Under the roof of a plastic outdoor case runs a seam 1.5 mm wide between the fixed body and a lift-off lid, closed by soft foam; this strip stiffens the body's edge from inside, backs the foam and guides the lid's edge as it closes. Both sheets are 2.5 mm ASA with their undersides level, the body's edge 0.75 mm to one side of the seam's middle and the lid's 0.75 mm to the other, and the flat of the roof is 338 mm long. From 147 mm either side of the roof's middle, riveted flaps double both sheets. Their rivets have washers inside: under the body's sheet one of 9 mm, 158 mm from the roof's middle, reaches to 6.5 mm from the seam's middle, and under the lid's one of 8 mm, 162 mm from the roof's middle, reaches to 3.5 mm. The case stands in sun and frost, so plastic and strip may change temperature by 30 K, nothing may show outside, and ten are needed a year.

The same section is wanted along the whole edge, but no stock trim has it, and a year's strips, with those down the front and rear, come to less than 12 m, too little for an extrusion die. So I mill it from 6063 flat bar 10 x 3 mm and anodise it. A strip of 330 mm stops 4 mm short of the flat roof at each end, but there it just touches the washers on both sides, with no play: one that sits 0.2 mm off pushes the strip out of place, or stops the lid against the tongue. So it is 300 mm long; its ends stay 3.5 mm clear of the nearest washer, and beyond them the flaps stiffen the edge and give the foam twice the height to stick to.

ASA grows about 0.65 mm more than aluminium over 300 mm in 30 K. Rivets would buckle the sheet between them. The strip therefore has a channel 4 mm wide and 1.5 deep for a bead of elastic glue, which shears by about 0.32 mm at each end. The lands beside the channel touch the sheet and set the bead's thickness.

Past the seam a tongue 1.2 mm thick reaches 2.75 mm under the lid. It lies 0.3 mm lower than the land, so that the lid's edge slides over it without catching. The whole strip is only 2.7 mm deep and takes little room from the equipment.

CAD program (build123d, mm):

```python
"""Short rim strip. Its length runs along z and y is up: y = 0 is the underside of the sheets, x = 0 the seam's middle, and the lid lies towards +x."""

from build123d import *

RIM_GLUE_X, RIM_GLUE_T, RIM_WALL = (-5.5, -1.5), 1.5, 1.2  # the channel for the rim strip's glue
RIM_STRIP = [(-6.5, 0), (RIM_GLUE_X[0], 0), (RIM_GLUE_X[0], -RIM_GLUE_T), (RIM_GLUE_X[1], -RIM_GLUE_T), (RIM_GLUE_X[1], 0), (0.75, 0), (0.75, -0.3), (3.5, -0.3), (3.5, -1.5),
             (RIM_GLUE_X[1] + RIM_WALL, -1.5), (RIM_GLUE_X[1] + RIM_WALL, -RIM_GLUE_T - RIM_WALL), (-6.5, -RIM_GLUE_T - RIM_WALL)]
RIM_SHORT = 300  # its ends stay clear of the washers under the flaps' rivets


def outline(points, plane=Plane.XY):
    """A closed sketch through (u, v) or (u, v, corner radius)."""
    with BuildSketch(plane) as sketch:
        with BuildLine():
            Polyline(*[p[:2] for p in points], close=True)
        make_face()
        for u, v, radius in (p for p in points if len(p) == 3):
            fillet(sketch.vertices().sort_by_distance((u, v, 0))[0], radius)
    return sketch.sketch


length = RIM_SHORT

with BuildPart() as strip:
    extrude(outline(RIM_STRIP), amount=length / 2, both=True)

result = strip.part
```
